Design the push key for a small temperature display; each display has two, so 8,000 are needed a year. Heights are from the circuit board's face. Under each key sits a 6 x 6 mm switch, 3.5 mm high, with a 3.5 mm round stem that ends at 7 mm and moves 0.25 mm at 1.6 N. Above it, a bezel floor from 5.5 to 7 mm has a 7 x 7 mm opening. A window from 7 to 9 mm has a 6.6 x 6.6 mm opening, and its top is the display's front face. The key is put in from behind, before the board is screwed on. It must not fall out at the front, and a fingertip must find it even when pressed. Fingers may be wet.

A finger has to find the key, and the bezel has to keep it in. I mould it in ABS, in one piece with a flange at its foot.

The shaft is 6 x 6 mm, 0.3 mm clear of the window on each side, with half a degree of draft. It ends at 9.4 mm, so it stands 0.4 mm proud, and still 0.15 mm when pressed.

The flange is 8 x 8 x 1 mm, wider than the 7 mm opening behind the window, so the key can't come out. It lies between 4 and 5 mm: 0.5 mm under the bezel and 0.5 mm above the switch's body, twice the travel. The stem alone therefore takes the push.

A 3.7 mm blind hole, 3 mm deep, sits over the stem and centres the key. It leaves side walls of about 1.15 mm.

CAD program (CadQuery, mm):

```python
"""Key."""

import cadquery as cq

KEY_W = 6
KEY_FOOT = 4


def slab(width, length, radius, z0, z1, draft=0):
    """A rounded block that has its size at z0 and narrows toward z1 by the draft."""
    outline = cq.Sketch().rect(width, length).vertices().fillet(radius)
    return (
        cq.Workplane("XY", origin=(0, 0, z0))
        .placeSketch(outline)
        .extrude(z1 - z0, taper=draft)
    )


key = slab(KEY_W, KEY_W, 1, KEY_FOOT, 9.4, 0.5).faces(">Z").edges().fillet(0.4)
key = key.union(slab(KEY_W + 2, KEY_W + 2, 1, KEY_FOOT, KEY_FOOT + 1))  # keeps it behind the bezel
key = key.cut(
    cq.Workplane("XY", origin=(0, 0, KEY_FOOT)).circle(3.7 / 2).extrude(7 - KEY_FOOT)
)  # sits over the 3.5 stem of the switch

result = key
```
